Design the recess that holds the emergency stop button in an instrument's control pod. The pod has a 75.2 mm hole with a recess for a rim, 78.2 mm wide and 2 mm deep; 22 mm behind the pod's face lies the machine's cover, with a window 48 mm wide behind the hole. The switch has a 16 mm thread, a lug 1.5 mm wide that reaches 9.5 mm from its axis, and a nut 24 mm across flats behind. It sits on a yellow legend ring, 45 mm wide and 0.5 mm thick, and reaches 38 mm back from there. Measured from that seat, the button's head is 30 mm wide and stands from 10.5 to 20 mm. It moves 4 mm under a palm that pushes with 15 N, and latches. Fingers then turn it 45 degrees with 100 N·mm to release it. A flat palm must be able to press it fully. It is used in a lab at 16 to 26 °C, and 150 are needed yearly.

A flat palm has to press the button home, and fingers have to get round it afterwards. Those two needs set the depth and the cone.

The floor lies 13 mm below the rim. With the legend ring on it, the head stands 7.5 mm proud, and 3.5 mm when pressed, so the pod's face never stops the palm first. The cone narrows from 76 to 46 mm. Beside the latched head it leaves 16 mm all round for fingers, and its flat floor just takes the 45 mm ring.

The part is round, so it is turned from aluminium 6061-T6. A 78 mm rim, 2 mm thick, lies flush in the pod and carries the push; the 75 mm body centres it. Glue under the rim keeps it in the pod, and from turning there when the button is released: 100 N·mm / 38 mm = 2.6 N. The floor is 2 mm thick, with a 16.2 mm hole. A broached notch, 1.7 mm wide, takes the switch's lug and stops it turning: 100 N·mm / 8.8 mm = 11 N. The whole is 15 mm deep, within the 22 mm to the cover. The switch reaches 12.5 + 38 = 50.5 mm behind the pod's face, through the cover's window.

The model, in CadQuery:

```python
"""Dish."""

import cadquery as cq

DISH_D = 78
DISH_DEEP = 13
STOP_HOLE = 16.2
STOP_KEY = (9.8, 1.7)

DISH_OUT = [(DISH_D / 2 - 2.5, -DISH_DEEP - 2), (DISH_D / 2 - 1.5, -DISH_DEEP - 1), (DISH_D / 2 - 1.5, -2), (DISH_D / 2, -2), (DISH_D / 2, 0)]
DISH_IN = [(DISH_D / 2 - 1, 0), (23, -DISH_DEEP), (STOP_HOLE / 2, -DISH_DEEP), (STOP_HOLE / 2, -DISH_DEEP - 2)]

key = (
    cq.Workplane("XY", origin=(0, 0, -20))
    .box(STOP_KEY[0], STOP_KEY[1], 21, centered=(False, True, False))
)

result = (
    cq.Workplane("XZ")
    .polyline(DISH_OUT + DISH_IN)
    .close()
    .revolve(360, (0, 0, 0), (0, 1, 0))
    .cut(key)
)
```
